- Middle shaft of a two-stage axle gearbox: it carries the first stage's wheel and drives the final wheel.
- Datum: mid-plane of the final wheel; positions run along the shaft.
- Final wheel: 58 teeth, module 3, 20°, profile shift -0.3, 32 mm wide. Centre distance 108 mm, shifts to cancel.
- First-stage wheel: bore 30 mm, hub from -60 to -26.2, parallel key 8 x 7 x 32.
- Bearings 6305 (25 x 62 x 17), inner faces at -63 and +48. A 3 mm spacer ring of 25.2 mm bore lies between the first bearing and the wheel.
- Torque: 193 N m driving at peak, 326 N m in an emergency stop, at up to 195 rpm.
- Runs in oil. 120 a year.

A 108 mm centre distance at module 3 leaves 14 teeth for the pinion. Unshifted, so few would be undercut; the +0.3 that matches the wheel prevents it. The teeth are cut straight into the shaft, as a separate pinion over a keyed seat would have little metal left under its 36.3 mm root.

The shaft is turned from 16MnCr5, hobbed, case-hardened, and ground on its three seats. Beside the teeth it is 35 and 33 mm thick, both below the root, so the hob runs out freely. The first wheel is pressed onto a 30.03 mm seat and keyed. It sits between the spacer ring and the 35 mm collar, with 0.2 mm to spare.

In an emergency stop the tooth force is 326 N m / 21 mm = 15.5 kN, 16.5 kN with its radial part. Between bearings 128 mm apart that force alone bends the pinion's root by about 110 MPa, and the keyed 30 mm seat beside it by about 130. The bearing seats are 25.012 mm, a light press fit.

CAD program (CadQuery, mm):

```python
"""Intermediate shaft."""

import math
import cadquery as cq


def polar(radius, angle, about=(0, 0)):
    return about[0] + radius * math.cos(math.radians(angle)), about[1] + radius * math.sin(math.radians(angle))


LEAD_IN = 0.5


def contour(steps, lead=LEAD_IN):
    """The (radius, z) line of turned steps, with a lead-in on each edge that stands out."""
    line = []
    for k, (d, z0, z1) in enumerate(steps):
        free = [not 0 <= j < len(steps) or d - steps[j][0] > 2 * lead + 0.2 for j in (k - 1, k + 1)]
        line += [(d / 2 - lead, z0), (d / 2, z0 + lead)] if free[0] else [(d / 2, z0)]
        line += [(d / 2, z1 - lead), (d / 2 - lead, z1)] if free[1] else [(d / 2, z1)]
    return line


FINAL_M = 3
PINION_TEETH = 14
SHIFT = 0.3
FIRST_Z = (-60, -42)
FIRST_BORE = 30
BACKLASH = 0.08  # of the module, on each gear
LAY_BEARING = (25, 62, 17)
SEAT_GRIP = 0.012
CASE_DEEP = 63
COVER_DEEP = 48
LAY_KEY = (8, 7, 32, 4)
LAY_KEY_Z = -43
LAY_SEAT = LAY_BEARING[0] + SEAT_GRIP
LAY_SHAFT = [
    (LAY_SEAT, -CASE_DEEP - LAY_BEARING[2], FIRST_Z[0]),
    (30.03, FIRST_Z[0], -26),
    (35, -26, -18),
    (FINAL_M * (PINION_TEETH + 2 + 2 * SHIFT), -18, 15.5),
    (33, 15.5, COVER_DEEP),
    (LAY_SEAT, COVER_DEEP, COVER_DEEP + LAY_BEARING[2]),
]


def turned(outside):
    """A solid turned piece along z."""
    points = [(0, outside[0][1]), *contour(outside), (0, outside[-1][2])]
    return cq.Workplane("XZ").polyline(points).close().revolve(360, (0, 0, 0), (0, 1, 0))


def key_seat(key, radius, z):
    """A keyway with round ends on the +x side of a shaft along z."""
    floor = cq.Plane(origin=(radius - key[3], 0, z), xDir=(0, 0, 1), normal=(1, 0, 0))
    return cq.Workplane(floor).slot2D(key[2], key[0]).extrude(key[1])


def toothed(sketch, teeth, flank, root):
    """A gear's outline from the (radius, half angle) of three points up a flank; below them it runs straight to the root."""
    (foot, wide), (middle, half), (tip, narrow) = flank
    sketch = sketch.moveTo(*polar(min(foot, root), -wide))
    for k in range(teeth):
        mid = 360 * k / teeth
        if foot > root:
            sketch = sketch.lineTo(*polar(foot, mid - wide))
        sketch = (
            sketch.threePointArc(polar(middle, mid - half), polar(tip, mid - narrow))
            .threePointArc(polar(tip, mid), polar(tip, mid + narrow))
            .threePointArc(polar(middle, mid + half), polar(foot, mid + wide))
        )
        if foot > root:
            sketch = sketch.lineTo(*polar(root, mid + wide))
        sketch = sketch.threePointArc(polar(root, mid + 180 / teeth), polar(root, mid + 360 / teeth - wide))
    return sketch.close()


def involute(angle):
    return math.tan(angle) - angle


def tooth_gaps(module, teeth, shift, z0, z1):
    """What a hob takes from the blank between z0 and z1 to leave 20 degree teeth."""
    pressure, pitch = math.radians(20), module * teeth / 2
    base, tip, root = pitch * math.cos(pressure), pitch + module * (1.1 + shift), pitch - module * (1.25 - shift)
    thick = module * (math.pi / 2 + 2 * shift * math.tan(pressure) - BACKLASH)
    foot = max(base, root)
    flank = [
        (r, math.degrees(thick / 2 / pitch + involute(pressure) - involute(math.acos(base / r))))
        for r in (foot, 0.55 * foot + 0.45 * tip, tip)
    ]
    ring = cq.Workplane("XY", origin=(0, 0, z0)).circle(tip + module)
    return toothed(ring, teeth, flank, root).extrude(z1 - z0)


def make_lay_shaft():
    return (
        turned(LAY_SHAFT)
        .cut(tooth_gaps(FINAL_M, PINION_TEETH, SHIFT, *max(LAY_SHAFT)[1:]))
        .cut(key_seat(LAY_KEY, FIRST_BORE / 2, LAY_KEY_Z))
    )


result = make_lay_shaft()
```
